- Leg of a 22 kg drone: joins a skid below to the body above, leaning 19.5° from the vertical.
- Datum: s = 0 on the skid's axis, measured up the leg.
- Lower fitting: 18.1 mm bore with its floor at s 12, and an M3 bolt across it at s 22, square to the skid.
- Upper fitting: 18.1 mm bore, with M3 bolts parallel to the skid at s 434.9 and 446.9. The frame plate lies at s 476.9.
- Clamping rings of 18 and 18.1 mm bore grip the leg at s 128 and 327. The upper one is tied to the opposite leg.
- Landing at 1.5 m/s: about 750 N upward at the foot. The leg must spring back.
- 2,000 a year, for wet grass.

The bending at the upper ring decides this part. The foot stands 327 x sin 19.5° = 109 mm outside it, so 750 N gives 82 N m.

A tube of 18 x 1 mm has a section modulus of 215 mm³, which makes 380 MPa. Aluminium 6061-T6 yields near 275 MPa and would stay bent. 7075-T6 yields near 500 MPa and springs back. The stress may reach an estimated 460 MPa, so a drop test must confirm it.

The tube is sawn to 456.9 mm. It stands on the lower fitting's floor at s 12 and even the nearest edge of its slanting top end stays over 4 mm short of the frame plate, so it never pushes on that plate.

Three 3.4 mm cross holes take the M3 bolts. All lie near the ends, away from the upper ring; there the leg is only clamped, and its full section carries the bending. Anodising protects it on wet grass.

The model, in CadQuery:

```python
"""Strut."""

import math
import cadquery as cq

ARM_Z = 490                     # arm plane above the floor; the frame plate's height counts from it
M3_CLEAR = 3.4
PLATE_GAP = 45
LOWER_T = 3                                         # the frame plate above the leg; each side's pair of legs puts 2.6 kN into it if the skids grip in a landing
PLATE_BOTTOM = -PLATE_GAP / 2 - LOWER_T
SKID_Z = 15
SPLAY = 19.5
LEG_D = 18
LEG_WALL = 1
TEE_BOLT_S = 22
STRUT_FOOT = 12
SOCKET_S = (ARM_Z + PLATE_BOTTOM - SKID_Z) / math.cos(math.radians(SPLAY))
SOCKET_BOLTS = (30, 42)
STRUT_HEAD = 8


strut = (
    cq.Workplane("XY", origin=(0, 0, STRUT_FOOT))
    .circle(LEG_D / 2)
    .circle(LEG_D / 2 - LEG_WALL)
    .extrude(SOCKET_S - STRUT_HEAD - STRUT_FOOT)
)
socket_bores = (
    cq.Workplane("XZ")
    .pushPoints([(0, SOCKET_S - s) for s in SOCKET_BOLTS])
    .circle(M3_CLEAR / 2)
    .extrude(LEG_D, both=True)
)
tee_bore = (
    cq.Workplane("YZ")
    .center(0, TEE_BOLT_S)
    .circle(M3_CLEAR / 2)
    .extrude(LEG_D, both=True)
)

result = strut.cut(socket_bores).cut(tee_bore)
```
